A drone's dosing pump squeezes its tube with rollers that circle the shaft at 700 rpm, each on a greased needle bearing, 8 mm outside and 8 mm long, that runs on a 4 mm pin. The pin is 13.8 mm from the pump shaft, the wall behind the tube is at 23.1 mm, and the carrier's two faces are 14.6 mm apart with the tube midway between them; the tube's walls, 3.2 mm together, must be squeezed by about a fifth, and a tube pressed flat is about 13.3 mm wide. One roller may have to push the tube along with 65 N, water and chemicals can leak in, and the pumps use 48,000 rollers a year.

The diameter follows from the squeeze. 23.1 − 13.8 leaves 9.3 mm, and a tube gap of 2.5 mm leaves a roller radius of 6.8 mm. At 14 mm long it covers the squashed tube and keeps 0.3 mm from each carrier face.

At 48,000 a year I injection mould it in acetal, which slides well if it touches the carrier and hardly swells in water. The surface is slightly barrelled, 0.08 mm smaller in radius near the ends, and its end edges are bevelled so they don't cut the tube.

The bearing sits in the middle 8 mm, so the tube's push passes through its centre. Its seat is 7.92 mm, a press fit of 0.08 mm. The bearing goes in from the wider end and stops on a shoulder, where the bore narrows to 6 mm and still clears the pin by 1 mm all round.

The model, in build123d:

```python
"""Pump roller."""

from build123d import *

ROLLER_D = 13.6
ROLLER_H = 14
NEEDLE_D, NEEDLE_H = 8, 8  # HK0408


def polygon(points, plane=Plane.XY, r=0):
    anticlockwise = sum(a[0] * b[1] - a[1] * b[0] for a, b in zip(points, points[1:] + points[:1])) > 0
    with BuildSketch(plane) as sketch:
        Polygon(*(points if anticlockwise else points[::-1]), align=None)
        if r:
            fillet(sketch.vertices(), r)
    return sketch.sketch


def turned(profile, mode=Mode.ADD):
    """Revolves a half section (radius, z) about the z axis."""
    revolve(polygon(profile, Plane.XZ), Axis.Z, mode=mode)


r, h, seat = ROLLER_D / 2, ROLLER_H / 2, NEEDLE_D / 2 - 0.04
with BuildPart() as roller:
    turned([(seat, -NEEDLE_H / 2), (3, -NEEDLE_H / 2), (3.05, -h), (r - 0.6, -h), (r - 0.08, 0.5 - h), (r, 0), (r - 0.08, h - 0.5), (r - 0.6, h), (seat + 0.3, h), (seat, NEEDLE_H / 2)])

result = roller.part
```
